Background: a vacuum drying oven has a dial gauge that must show the chamber's pressure even in a power cut. This line joins the chamber to the gauge.

- It ends in two compression fittings for 6 mm tube. Each takes in 12 mm of straight tube, up to a stop.
- Datum: the stop in the chamber's fitting. There the line leaves horizontally to the left, seen from the front.
- The stop in the gauge's fitting lies 66.5 mm to the left, 129 mm higher and 273 mm further forward. The line enters it horizontally, running forward.
- It only passes on pressure; no gas flows through it in use.
- Inside: down to 200 Pa, with water and solvent vapour. Outside: a dry bay with wiring.
- Two fitters mount it with hand tools, and may have to undo it.
- 1,000 lines a year.

The two fittings point in different directions and lie apart on all three axes. Three straight legs, left, up and forward, join them with only two bends, both of 90°. That is easy to set on a bender and to check with a square.

The legs measure 66.5, 129 and 273 mm between their corners. Bent to 15 mm on the centre line, the tube is about 456 mm long. Straight pieces of 51.5 and 258 mm remain at the ends, far more than the 12 mm that each fitting takes in, so nuts and ferrules never sit on a bend.

I use 304 tube of 6 x 1 mm. It bears the vapours, and its wall is firm enough for ferrules to grip. The 4 mm bore is ample for a line without flow.

One continuous tube leaves only the two end fittings as places that could leak, and both can be undone.

CAD program (FreeCAD, mm):

```python
"""Gauge line."""

import FreeCAD as App
import Part
from FreeCAD import Vector

W = 810
DOOR_W = 660
COLUMN_W = 147
XC, XK = (W - DOOR_W) / 2, (COLUMN_W - W) / 2  # middles of door and column
ROOM_W = 500
ROOM_T = 5
OUT_X = ROOM_W / 2 + ROOM_T
GAUGE_Z = 609
GAUGE_DEPTH = 27.5
GAUGE_SQUARE = (14, 8)
GAUGE_THREAD = 11
SEAL_T = 1.5
LINE_D, LINE_WALL, LINE_R, LINE_IN = 6, 1, 15, 15
EXTENSION_L = 70
LINE_X = XC - OUT_X - EXTENSION_L - LINE_IN
GAUGE_END = GAUGE_DEPTH + GAUGE_SQUARE[1] + GAUGE_THREAD
GAUGE_SOCKET = 11
GAUGE_FITTING = GAUGE_END + SEAL_T - GAUGE_SOCKET
GAUGE_LINE = [(LINE_X, 330, 480), (XK, 330, 480), (XK, 330, GAUGE_Z), (XK, GAUGE_FITTING + 20, GAUGE_Z)]
points = [Vector(*p) - Vector(*GAUGE_LINE[0]) for p in GAUGE_LINE]
r = LINE_R
d = LINE_D
bore = LINE_D - 2 * LINE_WALL

# straight runs joined by quarter bends
edges = []
start = points[0]
for before, corner, after in zip(points, points[1:], points[2:]):
    u = (corner - before).normalize()
    v = (after - corner).normalize()
    bend_start = corner - u * r
    bend_end = corner + v * r
    centre = corner + (v - u) * r
    middle = centre + (u - v).normalize() * r
    edges.append(Part.LineSegment(start, bend_start).toShape())
    edges.append(Part.Arc(bend_start, middle, bend_end).toShape())
    start = bend_end
edges.append(Part.LineSegment(start, points[-1]).toShape())
path = Part.Wire(edges)


def rod(diameter):
    profile = Part.Wire(Part.makeCircle(diameter / 2, points[0], points[1] - points[0]))
    return path.makePipeShell([profile], True, False)


result = rod(d).cut(rod(bore))
Part.show(result)
```
